Design one jaw of a hand tool that crimps copper rings. Two identical jaws face each other, one turned over, so we need 6,000 a year.

Datum: the split plane is x = 0, the pivot height y = 0, with the faces just touching. The 11.97 mm pivot pin is at (23.25, 0), between straps 11.2 mm apart that reach down to y = -16.5. A 9.97 mm drive pin is at (25.4, -51.5), in a fork 8.2 mm wide that rises up to 15 mm above that pin as it swings. A roller 8 mm in diameter and 10 mm long sits between the jaws at (0, -1.5) and keeps them in register.

The ring, 9 mm wide, is centred at (0, 46). It enters at 31.5 mm and must leave at 29.85 to 30.23 mm. The jaw swings open 15° and must then stop against its twin, with up to 5 kN at drive-pin height. Crimping puts 10.6 kN on the drive pin.

The jaw is a hardened lever with a precise bore, so I drop-forge 42CrMo4, harden it to about 46 HRC and grind only where it fits.

The half bore has a 15 mm radius, so touching faces make a 30 mm die. It opens out by 0.6 mm at the split to take the copper's flash. At 15° the lips stand 33.5 mm apart, enough for the loose ring.

The body is 11 mm thick under the straps and steps to 8 mm at y = -20.5 for the fork. That step bends under load, so its root has a 1 mm radius; a sharp corner there would raise the stress. The drive-pin eye has a 10 mm radius round a 10 mm hole.

A pad beside the eye meets its twin at 15°. Below the roller notch the split face falls back 16°, so the jaws can open. The notch is 8.04 mm in diameter. The back keeps its 5° forging draft.

The part in CadQuery (millimetres):

```python
"""Jaw."""

import math
import cadquery as cq

LEAD_IN = 0.5  # at both mouths of the drive pin's hole
DIE_D = 30  # ASTM F1807, 1 inch: the crimped ring measures 29.85 to 30.23
DIE_Y = 46
DIE_RELIEF = 0.6  # room for the ring's flash at the split
JAW_T = 11
TAIL_T = 8
PIVOT_X, PIVOT_D = 23.25, 12
TAIL_X, TAIL_Y = 26, -51.5  # where the shut tool holds the drive pin
PRELOAD = 1.2  # the shut tool holds the two drive pins this much farther apart than the touching jaws do, to press the faces together
TAIL = (TAIL_X - PRELOAD / 2, TAIL_Y)
EYE_R = 10
STEP_Y = -20.5
STEP_R = 1  # in the root of the step, where the tail bends
NOSE = (14.5, 73)
BACK_R, BACK_FOOT = 80, (46, -16)
NECK = (32.5, -35)
THROAT = (13.3, -12.5)
WAIST_X = 16
FORGE_DRAFT, FORGE_STOCK = 5, 1.5  # the stock lies on the split face, in the die and on the pad
JAW_OPEN = 15  # degrees a jaw, until the pads on the two tails meet
OPEN_X = (
    cq.Location((PIVOT_X, 0, 0))
    * cq.Location((0, 0, 0), (0, 0, 1), -JAW_OPEN)
    * cq.Location((TAIL[0] - PIVOT_X, TAIL_Y, 0))
).toTuple()[0][0]  # of the tail pin
PAD = cq.Location((*TAIL, 0), (0, 0, 1), JAW_OPEN)
PAD_FACE, PAD_ROOT = 2.5, (-4, 9)  # half the pad's face, and its root from the tail pin
HEEL, HEEL_Y = JAW_OPEN + 1, -2.8  # degrees of relief under the roller, and where it starts
ROLLER_D = 8
NOTCH, NOTCH_D = (0.04, -1.5), ROLLER_D + 0.04  # near the line of the jaw pins, so the shut jaws close round it
TOGGLE_D = 10


def round_corners(sketch, *corners):
    """Fillets the corner nearest to each (point, radius)."""
    for point, radius in corners:
        sketch.reset().vertices(cq.selectors.NearestToPointSelector(point)).fillet(radius)
    sketch.reset()


def pad_point(x, y):
    """A point given from the tail pin, square to the pad."""
    return (PAD * cq.Location((x, y, 0))).toTuple()[0]


def jaw_outline():
    """The right jaw as forged, at the parting."""
    pad = -OPEN_X - FORGE_STOCK
    die = cq.Workplane("XY").moveTo(0, DIE_Y).circle(DIE_D / 2 - FORGE_STOCK).extrude(-1)
    eye = cq.Workplane("XY").moveTo(*TAIL).circle(EYE_R).extrude(-1)
    corners = [(pad, PAD_FACE), (pad, -PAD_FACE), (PAD_ROOT[0], -PAD_ROOT[1]), PAD_ROOT]
    pad_plate = cq.Workplane("XY").polyline([pad_point(x, y) for x, y in corners]).close().extrude(-1)
    plate = (
        cq.Workplane("XY")
        .moveTo(*NOSE)
        .lineTo(-FORGE_STOCK, NOSE[1])
        .lineTo(-FORGE_STOCK, THROAT[1])
        .lineTo(*THROAT)
        .lineTo(WAIST_X, TAIL_Y)
        .lineTo(NECK[0], TAIL_Y)
        .lineTo(*NECK)
        .lineTo(*BACK_FOOT)
        .radiusArc(NOSE, -BACK_R)
        .close()
        .extrude(-1)
        .cut(die)
        .union(eye)
        .union(pad_plate)
    )
    outline = cq.Sketch().face(plate.faces(">Z").wires().val())
    outline.vertices("<X").fillet(2.2)
    round_corners(outline, (NOSE, 6), (BACK_FOOT, 25), (THROAT, 7), ((NECK[0], TAIL_Y + 8), 6), (NECK, 10))
    for x, y, radius in (1 - EYE_R, PAD_ROOT[1] - 3, 6), (PAD_ROOT[0], -PAD_ROOT[1], 6), (pad, PAD_FACE, 2.2), (pad, -PAD_FACE, 2.2):
        round_corners(outline, (pad_point(x, y), radius))
    return outline


def jaw_forging(thickness):
    half = cq.Workplane("XY").placeSketch(jaw_outline()).extrude(thickness / 2, taper=FORGE_DRAFT)
    return half.mirror("XY", union=True)


def split_cutter():
    """Split face, die and heel, from above the nose downward."""
    radius, peak, past = DIE_D / 2, DIE_D / 2 + DIE_RELIEF, 2
    rise = radius**2 / peak
    run = math.sqrt(radius**2 - rise**2)
    heel = (HEEL_Y + past - THROAT[1]) * math.tan(math.radians(HEEL))
    return (
        cq.Workplane("XY")
        .moveTo(-DIE_D, NOSE[1] + past)
        .lineTo(0, NOSE[1] + past)
        .lineTo(0, DIE_Y + peak)
        .lineTo(run, DIE_Y + rise)
        .radiusArc((run, DIE_Y - rise), radius)
        .lineTo(0, DIE_Y - peak)
        .lineTo(0, HEEL_Y)
        .lineTo(heel, THROAT[1] - past)
        .lineTo(-DIE_D, THROAT[1] - past)
        .close()
        .extrude(JAW_T, both=True)
    )


# only the split side and the pad are milled; the rest of the outline stays as forged
pad_cutter = (
    cq.Workplane(cq.Plane(PAD))
    .center(-OPEN_X - EYE_R / 2, 0)
    .rect(EYE_R, EYE_R)
    .extrude(JAW_T, both=True)
)
jaw = jaw_forging(JAW_T).cut(split_cutter()).cut(pad_cutter)

# the tail is thinner on both faces
steps = (
    cq.Workplane("YZ")
    .pushPoints([(STEP_Y - 25, side * (TAIL_T + JAW_T) / 2) for side in (-1, 1)])
    .rect(50, JAW_T)
    .extrude(50)
    .edges("|X")
    .fillet(STEP_R)
)
jaw = jaw.cut(steps)

for at, d in ((PIVOT_X, 0), PIVOT_D), (NOTCH, NOTCH_D):
    jaw = jaw.cut(cq.Workplane("XY").moveTo(*at).circle(d / 2).extrude(JAW_T, both=True))

for plane, z in ("XY", TAIL_T / 2), ("YX", -TAIL_T / 2):
    mouth = cq.Workplane(plane, origin=(*TAIL, z))
    jaw = jaw.copyWorkplane(mouth).cskHole(TOGGLE_D, TOGGLE_D + 2 * LEAD_IN, 90)

result = jaw
```
